An 11.5 g flyer lands on two sprung legs and a tail skid; this is the left leg. Measure from the closed end of its seat in the body: x right, y forward, z up.

- Seat: a bore of 0.44 mm running rearward, closed all round for 3 mm, then a groove open to the left that has to set the leg's angle.
- Foot: a soft sleeve with a 0.44 mm bore, 5 mm deep. The leg's end goes to x −25, y 29, z −41, pointing forward and down.
- At rest the foot bears 0.03 N and should sink by less than 10 mm. In a hard landing it rises about 35 mm before the body touches the ground, and must spring back.
- Used on floors and damp grass.
- Fitted by hand with a drop of glue, without a jig.
- 20,000 a year are needed.

A single length of 0.4 mm stainless spring wire can be seat, spring and leg at once, and a wire former makes it without tooling for each bend.

The wire enters the bore, turns 86° to the left at a 1 mm radius and lies in the groove, which fixes its angle. It then bends down into one coil of 1.8 mm radius. That coil holds 11.3 mm of wire and gives about a quarter of the spring. Over all 76 mm of free wire the load's lever averages 28 mm, so at rest the foot sinks 0.03 × 28² × 76 / 239 = 7.5 mm.

Below it run 28.4 mm of straight wire, a 40° knee and 25.5 mm forward to the foot.

The highest stress is where the wire leaves the groove, 41 mm from the foot in plan. After 35 mm of travel the foot pushes with 0.14 N: 0.14 × 41 / 0.0063 = 910 MPa, which hard-drawn spring wire stands.

CAD program (build123d, mm):

```python
"""Left leg."""

from build123d import *

LEG_D = 0.4


def wire_path(start, heading, toward, moves):
    """The centre line that a wire former's moves give, and the plane at its far end."""
    at, heading, toward, edges = Vector(start), Vector(heading), Vector(toward), []
    for word, size, *more in moves:
        if word == "FEED":
            edges.append(Edge.make_line(at, at + heading * size))
            at += heading * size
        elif word == "TURN":
            toward = toward.rotate(Axis((0, 0, 0), heading), size)
        else:
            radius, pitch = (*more, 0)[:2]
            centre, axis = at + toward * radius, Axis((0, 0, 0), heading.cross(toward))
            count = round(size / 30) if pitch else 2
            points = [centre - toward.rotate(axis, size * k / count) * radius + axis.direction * (pitch * size / 360 * k / count) for k in range(count + 1)]
            after = heading.rotate(axis, size)
            edges.append(Edge.make_spline(points, [heading, after], scale=False) if pitch else Edge.make_three_point_arc(*points))
            at, heading, toward = points[-1], after, toward.rotate(axis, size)
    return Wire(edges), Plane(at, x_dir=toward, z_dir=heading)


def bent_wire(d, start, heading, toward, moves):
    path, _ = wire_path(start, heading, toward, moves)
    with BuildPart() as wire:
        with BuildSketch(Plane(start, x_dir=toward, z_dir=heading)):
            Circle(d / 2)
        sweep(path=path)
    return wire.part


def leg_way(side):
    """Out of the housing, sideways, down through a one-turn spring coil, and forward at the knee."""
    moves = [("FEED", 3.3), ("BEND", 86, 1), ("FEED", 5.5), ("TURN", -68 * side), ("BEND", 72, 2), ("FEED", 2.5), ("TURN", -40 * side), ("BEND", 360, 1.8, 0.5 * side),
             ("FEED", 28.4), ("TURN", 125 * side), ("BEND", 40, 2), ("FEED", 25.5)]
    return (0, 0, 0), (0, -1, 0), (side, 0, 0), moves


result = bent_wire(LEG_D, *leg_way(-1))
```
